- The job: one of the two side plates of a bogie that shares a stacker leg's load between two rollers in tandem.
- Measured from the pivot's axis, which is 40 above the floor.
- Rollers: 80 in diameter, 70 wide with a 1 mm shim at each end, on 20 mm axle pins 62 ahead and 62 behind.
- Pivot: a steel sleeve of 30 mm outside diameter runs through both plates.
- The bogie swings between two fixed plates 90 apart.
- Fixed crossbars lie from 106 to 126 ahead and behind, their tops 2 above the pivot. They may serve as stops.
- A fork passes 44 above the pivot, with a window of 84 by 84 over each roller.
- One roller must be able to stand 7 higher than the other, and no further swing is wanted.
- 8.4 kN on each bogie. 1,200 plates a year.

Between 90 mm of room and rollers that take 72 mm with their shims, each side gets 9 mm at most. An 8 mm S355 plate leaves play on both sides. The outline carries every function, so the plate is laser-cut.

Each axle puts 2.1 kN into a plate, 62 mm from the pivot: 130 N m. At the pivot the 44 mm height less the 30.2 mm hole leaves 1.75 cm³, so the stress is 75 MPa.

The swing stops are part of the plate. A 12 mm high tail reaches 120 mm out at each end, its underside 10 mm above the pivot and so 8 mm above the crossbar. It lands after 3.8°, which lets one roller stand about 8 mm above the other.

The sleeve is welded into the middle hole. The two 20 mm axle holes are reamed in line through the welded bogie, so that the rollers stand parallel. The model shows them finished: the laser must cut them at 19.5 mm, or the reamer has nothing to take.

The model, in CadQuery:

```python
"""Bogie rocker. Side of a bogie; drawn as (x, z) about its pivot"""

import cadquery as cq

SIDES = (-1, 1)
BOGIE_HALF = 62
AXLE_D = 20
ROCKER_T = 8
ROCKER_H = 44
ROCKER_TAIL = 120
ROCKER_TAIL_Z = 10
SLEEVE_D = 30


def plate(thickness, *corners):
    """A plate through corners (x, y), or (x, y, radius) where one is rounded."""
    body = cq.Workplane("XY").polyline([corner[:2] for corner in corners]).close().extrude(thickness)
    for x, y, *radius in corners:
        if radius:
            body = body.edges(cq.selectors.NearestToPointSelector((x, y, thickness / 2))).fillet(radius[0])
    return body


half = ROCKER_H / 2
end = [(BOGIE_HALF + 16, -half, 10), (BOGIE_HALF + 34, ROCKER_TAIL_Z, 6), (ROCKER_TAIL, ROCKER_TAIL_Z), (ROCKER_TAIL, half, 4)]

result = (
    plate(ROCKER_T, *end, *[(-x, *rest) for x, *rest in reversed(end)])
    .faces(">Z")
    .workplane(origin=(0, 0, 0))
    .hole(SLEEVE_D + 0.2)
    .faces(">Z")
    .workplane(origin=(0, 0, 0))
    .pushPoints([(s * BOGIE_HALF, 0) for s in SIDES])
    .hole(AXLE_D)
)
```
